Short shaft wanted between a belt pulley and the wrist reducer that it drives. All positions run from the reducer end, in mm.

The reducer's input has a 15 bore that covers the first 39; it is keyed 5 × 5 × 32, and the shaft is pushed in during assembly. A lip seal for a 22 shaft runs at 44 to 51, with oil on the reducer's side. A 17 × 35 × 10 ball bearing at 54 to 64 carries the shaft and fixes it endways. The pulley, bore 15, sits at 75 to 96 with a 5 × 5 × 18 key.

Torque reaches 17.6 N m. The belt pulls sideways with up to 1,000 N at 85.5. Speed is 4,600 rpm. We need 300 a year.

The shaft is thickest at the seal and steps down both ways, so everything slides on from its own end. The 22 mm collar also serves as the bearing's shoulder, and a circlip at 64 mm clamps the inner ring against it. A second circlip holds the pulley against the step from 17 to 15 mm.

The reducer end is 14.97 mm, a sliding fit, because it goes in blind. There the key alone carries the torque, with about 43 MPa on its side; that is why it is 32 mm long. The bearing and pulley seats are ground 0.01 mm over size for a tight fit.

Just outside the bearing, the belt's pull bends the 16.2 mm circlip groove to about 50 MPa. Torsion in the 12 mm core at the keyways is 52 MPa. C45 bears both and can be hardened under the seal. Turned from bright bar, keyways milled, seats ground.

The part in build123d (millimetres):

```python
"""Pulley shaft.

Z runs along the shaft toward the pulley, from the middle of the wrist: the reducer end lies at Z = 40, so a position from that end is Z less 40.
"""

import math
from collections import namedtuple
from build123d import *

K5 = 0.01
SLIP = 0.03
LEAD_IN = 0.5
Key = namedtuple("Key", "w length sunk")  # DIN 6885 A
LONG_KEY_5 = Key(5, 18, 3)
INPUT_KEY = Key(5, 32, 3)
Clip = namedtuple("Clip", "t groove slot lug back")  # DIN 471, by the shaft's diameter; 24 is DIN 472, for a bore
CLIPS = {12: Clip(1, 11.5, 1.1, 3.3, 1.8), 15: Clip(1, 14.3, 1.1, 3.6, 2.2), 17: Clip(1, 16.2, 1.1, 3.8, 2.3), 25: Clip(1.2, 23.9, 1.3, 4.4, 3),
         28: Clip(1.5, 26.6, 1.6, 4.7, 3.2), 30: Clip(1.5, 28.6, 1.6, 5, 3.5), 42: Clip(1.75, 39.5, 1.85, 6.5, 4.5), 24: Clip(1.2, 25.2, 1.3, 4.4, 2.6)}
CORD_GROOVE = (2.7, 1.5)
Reducer = namedtuple("Reducer", "d pcd screw screws pilot back flange high carrier out_pcd out_screw out_screws hole o_ring ratio rated peak tilt kg tail recess pins", defaults=(0, 0, ()))
R5 = Reducer(208, 192, 8, 12, 176, 18, 16, 42, 142, 114, 10, 12, 27, 0, 160, 1100, 2250, 2700, 13, recess=8)
BELT_Y = 115
PULLEY_W = 21
CHEEK_IN = 88
CHEEK_FLOOR = 104
CARTRIDGE_T = 8
A5_Y = CHEEK_IN - R5.high


def ahead(x=0, y=0, z=0):
    return Plane((x, y, z), (0, 1, 0), (1, 0, 0))


def up(x=0, y=0, z=0):
    return Plane((x, y, z), (1, 0, 0), (0, 0, 1))


def down(x=0, y=0, z=0):
    return Plane((x, y, z), (1, 0, 0), (0, 0, -1))


Cut = namedtuple("Cut", "kind name plane spots size depth above cored r pitch", defaults=(0, (0, 0), 0, 0))
MIDDLE = [(0, 0)]


def pocket(name, plane, size, r, depth=0, above=0, spots=MIDDLE):
    return Cut("pocket", name, plane, spots, size, depth, above, r=r)


def keyway(key, d, z):
    return pocket("keyway", ahead(d / 2, 0, z), (key.w, key.length), key.w / 2, key.sunk, above=0.5)


def pilot_hole(cut):
    """Diameter and full depth of the drill that opens a hole."""
    if cut.kind == "tap":
        return round(cut.size - cut.pitch + 0.01, 1), cut.depth + 2 * cut.pitch
    if cut.kind == "ream":
        return cut.size - (0.5 if cut.size > 13 else 0.2), cut.depth + 2
    return cut.size, cut.depth


def cutter(cut):
    """The room that one cut leaves, about its own origin."""
    with BuildPart() as room:
        if cut.kind in ("face", "pocket"):
            with BuildSketch(Plane.XY.offset(-cut.depth)):
                if not cut.r:
                    Rectangle(*cut.size)
                elif 2 * cut.r < min(cut.size):
                    RectangleRounded(*cut.size, cut.r)
                else:
                    SlotOverall(cut.size[1], cut.size[0], rotation=90)
            extrude(amount=cut.depth + cut.above)
        elif cut.kind == "slot":
            with BuildSketch(down()):
                SlotOverall(*cut.size)
            extrude(amount=cut.depth)
            with BuildSketch(down()):
                SlotOverall(*[size + 2 * LEAD_IN for size in cut.size])
            extrude(amount=LEAD_IN, taper=45)
        elif cut.kind == "arc":
            extrude(arc_slot(cut.r, *cut.size), amount=cut.depth, dir=(0, 0, -1))
        elif cut.kind == "tongue":
            extrude(disc(2 * cut.r) - arc_slot(cut.r, *cut.size), amount=cut.depth, dir=(0, 0, -1))
        else:
            r = cut.size / 2
            line = [(r + LEAD_IN, 0), (r, -LEAD_IN)] if cut.kind == "seat" else [(r, cut.above)]
            line.append((r, -cut.depth))
            bottom = cut.depth
            if cut.kind in ("drill", "tap", "ream"):
                d, depth = pilot_hole(cut)
                line += [] if cut.kind == "drill" else [(d / 2, -cut.depth), (d / 2, -depth)]
                bottom = depth + d / 2 / math.tan(math.radians(70))
            with BuildSketch(Plane.XZ):
                Polygon((0, -bottom), *line[::-1], (0, cut.above), align=None)
            revolve(axis=Axis.Z)
    return room.part


def places(cut, lift=0):
    return [cut.plane.location * Pos(x, y, lift) for x, y in cut.spots]


def machined(blank, cuts, cores=()):
    """A blank, less its cores and its cuts."""
    rooms = [cutter(cut) for cut in cuts]
    with BuildPart() as piece:
        add(blank)
        for core in cores:
            add(core, mode=Mode.SUBTRACT)
        for cut, room in zip(cuts, rooms):
            with Locations(*places(cut)):
                add(room, mode=Mode.SUBTRACT)
    return piece.part


def spun(plane, line):
    """A solid of revolution about a plane's normal, through points (radius, height)."""
    with BuildPart() as form:
        with BuildSketch(Plane(plane.origin, plane.x_dir, -plane.y_dir)):
            Polygon(*line, align=None)
        revolve(axis=Axis(plane.origin, plane.z_dir))
    return form.part


def disc(r):
    with BuildSketch() as outline:
        Circle(r)
    return outline.sketch


def arc_slot(r, sweep, width):
    """A round-ended band about the origin, with its middle on X."""
    with BuildSketch() as outline:
        with BuildLine(mode=Mode.PRIVATE):
            middle = CenterArc((0, 0), r, -sweep / 2, sweep)
        SlotArc(middle, width)
    return outline.sketch


Round = namedtuple("Round", "start outside inside cuts clips cords", defaults=((), (), (), ()))
PULLEY_END, PULLEY_KEY = BELT_Y + PULLEY_W, BELT_Y + PULLEY_W / 2
PULLEY_STEPS, PULLEY_KEYWAY = [(17 + K5, BELT_Y), (15 + K5, PULLEY_END + 2.5)], keyway(LONG_KEY_5, 15, PULLEY_KEY)
CROSS_CLIPS = [(17, CHEEK_FLOOR + CARTRIDGE_T, 1), (15, PULLEY_END, 1)]
PULLEY_SHAFT = Round(A5_Y - 6, [(15 - SLIP, CHEEK_IN - R5.recess), (22 - SLIP, CHEEK_FLOOR - 10), *PULLEY_STEPS], (),
                     [keyway(INPUT_KEY, 15, A5_Y + 13), PULLEY_KEYWAY], [(17, CHEEK_FLOOR, 1), CROSS_CLIPS[1]])


def stepped(start, steps, way):
    """Radius and Z along a stepped outside (way 1) or bore (way -1), with every free edge chamfered."""
    line = []
    for k, (d, end) in enumerate(steps):
        drops = [way * (d - steps[j][0]) / 2 if 0 <= j < len(steps) else 1 for j in (k - 1, k + 1)]
        first, last = [LEAD_IN if drop > 0.9 else max(drop, 0) for drop in drops]
        line += [(d / 2 - way * first, start), (d / 2, start + first), (d / 2, end - last), (d / 2 - way * last, end)]
        start = end
    return list(dict.fromkeys((round(r, 4), round(z, 4)) for r, z in line))


def ring(d, bore_d, z0, z1):
    return spun(up(), [(bore_d / 2, z0), (d / 2, z0), (d / 2, z1), (bore_d / 2, z1)])


def groove_span(d, z, way):
    return sorted((z, z + way * CLIPS[d].slot))


def cord_span(z):
    return z - CORD_GROOVE[0] / 2, z + CORD_GROOVE[0] / 2


def cord_floor(form):
    return round(form.outside[0][0]) - 2 * CORD_GROOVE[1]


form = PULLEY_SHAFT

end = form.outside[-1][1]
inside = stepped(form.start, form.inside, -1) if form.inside else [(0, form.start), (0, end)]
grooves = [ring(d + math.copysign(1, d - CLIPS[d].groove), CLIPS[d].groove, *groove_span(d, z, way)) for d, z, way in form.clips]
grooves += [ring(form.outside[0][0] + 1, cord_floor(form), *cord_span(z)) for z in form.cords]

result = machined(spun(up(), stepped(form.start, form.outside, 1) + inside[::-1]), form.cuts, grooves)
```
